- Keeps spilled drinks off the mains and control units in the lower half of a robot's pedestal.
- Datum: the pedestal's vertical centre line; the underside lies 370 mm above the floor.
- Frame: 500 × 826 mm outside, with a 30 mm square steel post in each corner, outer corner radius 5 mm. Flat panels close all four sides at the frame's outline and must still come off.
- Units below reach 208 mm above the floor; the rails above start at 500 mm.
- A harness and a hose bundle pass through M25 cable glands at (0, 40) and (70, 250) mm.
- It should hold 5 litres. It is never taken out.
- 40 a year.

The posts stand where a tray's corners would be, so I let them be the corners. The blank is a cross that fits between them, laser cut from 1.5 mm DC01 with 5 mm radii in its inner corners to match the posts. Four rims, 20 mm high, fold up between the posts. The tray is welded to the posts all round, which seals the corners and needs no folded corner joints.

It measures 499.4 × 825.4 mm, 0.3 mm inside the frame on every side, so the panels slide past it. About 18.5 mm of depth over 0.4 m² holds some 7 litres.

Two 25.4 mm holes take the glands, which seal harness and hoses. DC01 folds well at a 1.5 mm inside radius, and the tray is coated together with the frame.

The part in CadQuery (millimetres):

```python
"""Drip tray."""

import cadquery as cq

STAND_X = 500
STAND_Y = 830
TUBE = 30
TUBE_R = 5
PANEL_T = 2
FRAME_Y = STAND_Y - 2 * PANEL_T
HOSES_AT = (70, 250)
GLAND_M = 25
TRAY_T = 1.5
TRAY_RIM = 20
TRAY_R = 1.5
TRAY_PLAY = 0.3
HARNESS_AT = (0, 40)
TRAY_X, TRAY_Y = STAND_X - 2 * TRAY_PLAY, FRAME_Y - 2 * TRAY_PLAY
BETWEEN_POSTS = (STAND_X - 2 * TUBE, FRAME_Y - 2 * TUBE)


def tray_floor(width, length):
    """A cross that fits round the posts, with the holes for two glands."""
    x, y = BETWEEN_POSTS[0] / 2 + 1, BETWEEN_POSTS[1] / 2 + 1
    glands = cq.Workplane("XY").pushPoints([HARNESS_AT, HOSES_AT]).circle(GLAND_M / 2 + 0.2).extrude(TRAY_T)
    return (
        cq.Workplane("XY")
        .rect(width, BETWEEN_POSTS[1])
        .extrude(TRAY_T)
        .union(cq.Workplane("XY").rect(BETWEEN_POSTS[0], length).extrude(TRAY_T))
        .edges("|Z")
        .edges(cq.selectors.BoxSelector((-x, -y, -1), (x, y, TRAY_T + 1)))
        .fillet(TUBE_R)
        .cut(glands)
    )


bend = TRAY_R + TRAY_T
tray = tray_floor(TRAY_X - 2 * bend, TRAY_Y - 2 * bend)
for plane, across, along in (("XZ", TRAY_X, BETWEEN_POSTS[1]), ("YZ", TRAY_Y, BETWEEN_POSTS[0])):
    side = across / 2
    rim = (
        cq.Workplane(plane)
        .moveTo(side, TRAY_RIM)
        .lineTo(side, bend)
        .radiusArc((side - bend, 0), bend)
        .lineTo(side - bend, TRAY_T)
        .radiusArc((side - TRAY_T, bend), -TRAY_R)
        .lineTo(side - TRAY_T, TRAY_RIM)
        .close()
        .extrude(along / 2, both=True)
    )
    # two rims
    tray = tray.union(rim).union(rim.rotate((0, 0, 0), (0, 0, 1), 180))

result = tray
```
